- Closes the rod end of a servo cylinder, guides its rod and keeps dust out.
- Datum: the barrel's end face, z outward.
- Barrel: 51 mm square, bore 40 mm, M5 threads 16 mm deep on a 38 mm square. Keyways in the bore reach 22.4 mm from the axis.
- Rod: Ø30. The parts to hold are a lined bush 30 × 34 × 12 mm and a wiper for a Ø38 × 5 mm groove. An O-ring 45 × 1 mm seals the barrel's face.
- Inside, a rubber stop ring, Ø39 outside, Ø32 inside, is glued to the cap at z −10.
- Outside, the retracted rod's screwed joint comes down to z 13. It must not enter the wiper.
- Load: the piston can press on the stop with 3.8 kN.
- Room dust, 10 to 35 °C. The product needs six; 360 a year.

Rod and piston must run on one axis, so the spigot, bush seat and wiper groove are turned in one chucking. Square and seal groove are then milled. 6061-T6 is strong enough: the stop's 3.8 kN makes 950 N per screw.

The Ø39.95 spigot goes 10 mm into the bore and carries the stop ring on its end. The bush's seat starts there and runs 2 mm into the flange, which keeps the cap short. The spigot's wall round the bush is 3 mm.

The flange is 12 mm thick, 1 mm inside the limit. Beyond the bush come a Ø31 land, the wiper's groove and a 1.5 mm lip. Screw heads sink 5.5 mm into counterbores, which stay 3 mm clear of the wiper's groove.

The O-ring's groove lies between radii 22.4 and 23.6 mm, so the cord seals at 23 mm, between keyways and screws. It is 0.8 mm deep, so the 1 mm cord is squeezed by 0.2 mm.

CAD program (CadQuery, mm):

```python
"""Front cap. Bears on the barrel at z = 0; holds the rod's bush and wiper."""

import cadquery as cq

CLEAR = {4: 4.5, 5: 5.5, 6: 6.6}
CBORE = {4: (7.6, 4.2), 5: (9.5, 5.5), 6: (11.0, 6.5)}  # diameter, depth
LEAD_IN = 0.5
PILOT_PLAY = 0.05
END_W = 52
END_R = 5
CAP_T = 12
TIE_X, TIE_M = 19, 5  # tie screws on the 38 square of ISO 15552, 40 bore
BORE = 40
SPIGOT_L = 10
SEAL_GROOVE = (22.4, 23.6, 0.8)
ROD_BUSH_D, ROD_BUSH_L, CAP_LAND_D = 34, 12, 31  # PTFE-lined bush 30 x 34 x 12
WIPER_D = 38
WIPER_W = 5
CAP_LIP_D = 34
CAP_LIP_T = 1.5
C = LEAD_IN
SPIGOT_D = BORE - PILOT_PLAY

WIPER_Z = CAP_T - CAP_LIP_T - WIPER_W
BUSH_END = ROD_BUSH_L - SPIGOT_L

end_plate = (
    cq.Workplane("XY")
    .rect(END_W, END_W)
    .extrude(CAP_T)
    .edges("|Z")
    .fillet(END_R)
    .faces(">Z")
    .workplane(origin=(0, 0, CAP_T))
    .rect(2 * TIE_X, 2 * TIE_X, forConstruction=True)
    .vertices()
    .cboreHole(CLEAR[TIE_M], *CBORE[TIE_M])
)

spigot = (
    cq.Workplane("XY")
    .circle(SPIGOT_D / 2)
    .extrude(-SPIGOT_L)
    .faces("<Z")
    .edges()
    .chamfer(C)
)

rod_bore = (
    cq.Workplane("XZ")
    .polyline([
        (0, -SPIGOT_L),
        (ROD_BUSH_D / 2 + C, -SPIGOT_L),
        (ROD_BUSH_D / 2, C - SPIGOT_L),
        (ROD_BUSH_D / 2, BUSH_END),
        (CAP_LAND_D / 2, BUSH_END),
        (CAP_LAND_D / 2, WIPER_Z),
        (WIPER_D / 2, WIPER_Z),
        (WIPER_D / 2, WIPER_Z + WIPER_W),
        (CAP_LIP_D / 2, WIPER_Z + WIPER_W),
        (CAP_LIP_D / 2, CAP_T),
        (0, CAP_T),
    ])
    .close()
    .revolve(360, (0, 0, 0), (0, 1, 0))
)

inner, outer, deep = SEAL_GROOVE
seal_groove = cq.Workplane("XY").circle(outer).circle(inner).extrude(deep)

result = end_plate.union(spigot).cut(rod_bore).cut(seal_groove)
```
